The largest single piece of lift on our survey vehicle sits high over the stern and helps to keep it upright. It must give at least 17 N in fresh water and work down to 100 m.

Datum: the plane on which it rests, midway between two supports. These are upright walls 24 mm thick and 228 long, with centrelines 216 mm apart. Four M5 studs rise through them on those centrelines, in two rows 130 mm apart. Their tops reach 53 mm above the plane, each with two nuts and a 15 mm washer, and none of these may stand proud to snag a rope. A thruster's duct overhangs the front from 104 mm up. Two cable clips are screwed on top with 4.8 x 25 tapping screws: 60 mm behind the front row, 98 to port; and 108 behind it, 35 to starboard. Five a year.

High lift with no tooling: one slab of closed-cell foam at 240 kg/m³, routed and painted. It measures 260 x 230 x 56 mm. An arch 140 wide and 30 high runs through the underside, between the supports. After all cuts 2.6 litres remain, which lift 2.6 x 0.76 = 2.0 kg, or nearly 20 N.

The thickness follows from the studs. At 56 mm their tops end 3 mm below the surface. Each has a 7 mm hole and an 18 mm pocket, 14 deep, so washer and nuts (10.6 mm) are sunk too. Under each pocket 42 mm of foam carries the clamping load straight into the wall below.

The clips' screws get 3.5 mm pilots, 28 deep. Foam holds a screw weakly, so they should carry only cable. Three shallow seams run down each side. Corners are rounded 7 mm and edges 5.

The model, in build123d:

```python
"""Top float."""

from build123d import *

RAIL = 20
HALF = RAIL / 2
TRACK, DECK_Z = 120, 150
SIDE_X = TRACK + HALF
DECK_TOP = DECK_Z + HALF
STERN_Y = 875
OVERHANG, POST_L = 30, 70
POST_TOP = DECK_TOP + POST_L
TOP_RAIL_Z = POST_TOP - HALF
FLOAT_EDGE, FLOAT_CORNER, FLOAT_HOLE, FLOAT_POCKET_D = 5, 7, 7, 18
LUG_T = 12
MAIN_POCKET = 17
TOP_POCKET = 14
SILL_Z = DECK_TOP + LUG_T
NOSE_FLOAT = ((-SIDE_X, SIDE_X), (HALF, 44), (173, 234))
MAIN_FLOAT = ((60, 110), (204, 400), (SILL_Z, 297))
MID_FLOAT = ((82, SIDE_X), (458, 538), (DECK_TOP, 261))
STERN_FLOAT = ((96, 120), (628, 856), (SILL_Z, 308))
TOP_FLOAT = ((-SIDE_X, SIDE_X), (615, 845), (308, 364))
TOP_ARCH, TOP_SEAMS, SEAM_D, SEAM_DEPTH = (140, 30), 3, 5, 1.5  # span and height of the arch in its underside; seams down its sides
CORNER_FLOAT = ((100, 160), (STERN_Y + OVERHANG, 965), (137, 241))
NOSE_BOLT_X = 70
STERN_SCREW_X = 108
MAIN_SCREW_YS, STERN_SCREW_YS = (242, 362), (680, 810)
MID_STRAP_Y = 508
MID_BOLT_Z = 211
FLOAT_CLIPS = ((98, 740), (-35, 788))
FLOAT_CLIP_PILOT = (3.5, 28)
SIDES = (-1, 1)
ON_FLOOR = (Align.CENTER, Align.CENTER, Align.MIN)
CUT = Mode.SUBTRACT


def drum(d, z0, z1, at=(0, 0), mode=Mode.ADD):
    with Locations((*at, z0)):
        Cylinder(d / 2, z1 - z0, align=ON_FLOOR, mode=mode)


def bore(d, at, along, depth, mode=CUT):
    with Locations(Plane(at, z_dir=along)):
        Cylinder(d / 2, depth, align=ON_FLOOR, mode=mode)


def middle(spans):
    return tuple(sum(span) / 2 for span in spans)


def extent(spans):
    return tuple(b - a for a, b in spans)


def arch_radius(span, height):
    return (span ** 2 / 4 + height ** 2) / (2 * height)


def foam_block(length, width, thickness, holes=(), pockets=(), edge_holes=(), pocket_depth=0, arch=None, seams=(), pilots=()):
    with BuildPart() as foam:
        with BuildSketch():
            RectangleRounded(length, width, FLOAT_CORNER)
        extrude(amount=thickness)
        fillet(foam.edges().group_by(Axis.Z)[0] + foam.edges().group_by(Axis.Z)[-1], FLOAT_EDGE)
        for at in (*holes, *pockets):
            drum(FLOAT_HOLE, 0, thickness, at, CUT)
        for at in pockets:
            drum(FLOAT_POCKET_D, thickness - pocket_depth, thickness, at, CUT)
        for x in edge_holes:
            bore(FLOAT_HOLE, (x, width / 2, thickness / 2), (0, -1, 0), width)
            if pocket_depth:
                bore(FLOAT_POCKET_D, (x, width / 2, thickness / 2), (0, -1, 0), pocket_depth)
        if arch:
            bore(2 * arch_radius(*arch), (0, width / 2, arch[1] - arch_radius(*arch)), (0, -1, 0), width)
        for at in seams:
            drum(SEAM_D, 0, thickness, at, CUT)
        for at in pilots:
            drum(FLOAT_CLIP_PILOT[0], thickness - FLOAT_CLIP_PILOT[1], thickness, at, CUT)
    return foam.part


def float_sizes(spans, axes):
    return dict(zip(("length", "width", "thickness"), (extent(spans)["xyz".index(a)] for a in axes)))


FLOATS = {
    "nose": dict(float_sizes(NOSE_FLOAT, "xzy"), holes=[(s * NOSE_BOLT_X, TOP_RAIL_Z - middle(NOSE_FLOAT)[2]) for s in SIDES]),
    "main": dict(float_sizes(MAIN_FLOAT, "yzx"), edge_holes=[y - middle(MAIN_FLOAT)[1] for y in MAIN_SCREW_YS], pocket_depth=MAIN_POCKET),
    "mid": dict(float_sizes(MID_FLOAT, "yzx"), holes=[(MID_STRAP_Y - middle(MID_FLOAT)[1], MID_BOLT_Z - middle(MID_FLOAT)[2])]),
    "stern": dict(float_sizes(STERN_FLOAT, "yzx"), edge_holes=[y - middle(STERN_FLOAT)[1] for y in STERN_SCREW_YS]),
    "top": dict(float_sizes(TOP_FLOAT, "xyz"), pockets=[(s * STERN_SCREW_X, y - middle(TOP_FLOAT)[1]) for s in SIDES for y in STERN_SCREW_YS], pocket_depth=TOP_POCKET, arch=TOP_ARCH,
                pilots=[(x, y - middle(TOP_FLOAT)[1]) for x, y in FLOAT_CLIPS],
                seams=[(s * (SIDE_X + SEAM_D / 2 - SEAM_DEPTH), extent(TOP_FLOAT)[1] * ((k + 1) / (TOP_SEAMS + 1) - 0.5)) for s in SIDES for k in range(TOP_SEAMS)]),
    "corner": dict(float_sizes(CORNER_FLOAT, "xzy"), holes=[(TRACK - middle(CORNER_FLOAT)[0], DECK_Z - middle(CORNER_FLOAT)[2])]),
}

result = foam_block(**FLOATS['top'])
```
